Design the small stiffener that ties a pedestal leg to its floor plate. One stands on each side of the leg.

- Datum: the line where the leg's vertical side meets the floor plate's top.
- The leg is a 120 mm square tube with 10 mm outer corner radii, welded to the floor plate along its lower edges. The floor plate is 20 mm thick and reaches 105 mm out from the leg's side.
- Anchor bolts stand 70 mm out from the leg, the nearest 58 mm along the leg from the stiffener's mid-plane. Keep 30 mm round each one free for a socket.
- Load: 6 kN on this side's half of the plate, up or down, acting at the anchors.
- The pedestal is a mild steel weldment, used indoors.
- Quantity: 4,800 a year.

Six kilonewtons at 70 mm try to bend the floor plate up beside the leg with 420 Nm. An upright plate works on edge against that: 10 mm thick and 105 mm high, it meets the leg's flat side over the upper 90 mm. There its section modulus is 10 × 90² / 6 = 13,500 mm³, so the stress at the leg is about 31 MPa.

The height of 105 mm ends below the tube's upper corner radius, so the top of the weld stays on the flat side. At the bottom the lower radius curves away, and the leg's own weld to the floor plate runs there. A square inner corner would interrupt that weld over the gusset's 10 mm thickness, so this corner is cut off by 15 × 15 mm. The foot reaches 90 mm out from the leg, is 75 mm long once the corner is off, and leaves 15 mm of floor plate for the weld to run round its end. Both tips are cut off to 12 mm lands, because a sharp point would melt away under the arc.

S235 welds without preheating. Laser cutting gives the outline in one step with no tooling, and the flat piece fits either side of the leg.

The part in CadQuery (millimetres):

```python
"""Gusset, drawn lying flat: from the datum x runs out along the floor plate and y up the leg; z is the thickness."""

import cadquery as cq

GUSSET = (90, 105, 10)

wide, high, thick = GUSSET
corner = 15  # cut off, so that the leg's own weld runs through

result = (
    cq.Workplane("XY")
    .polyline([(corner, 0), (wide, 0), (wide, 12), (12, high), (0, high), (0, corner)])
    .close()
    .extrude(thick)
)
```
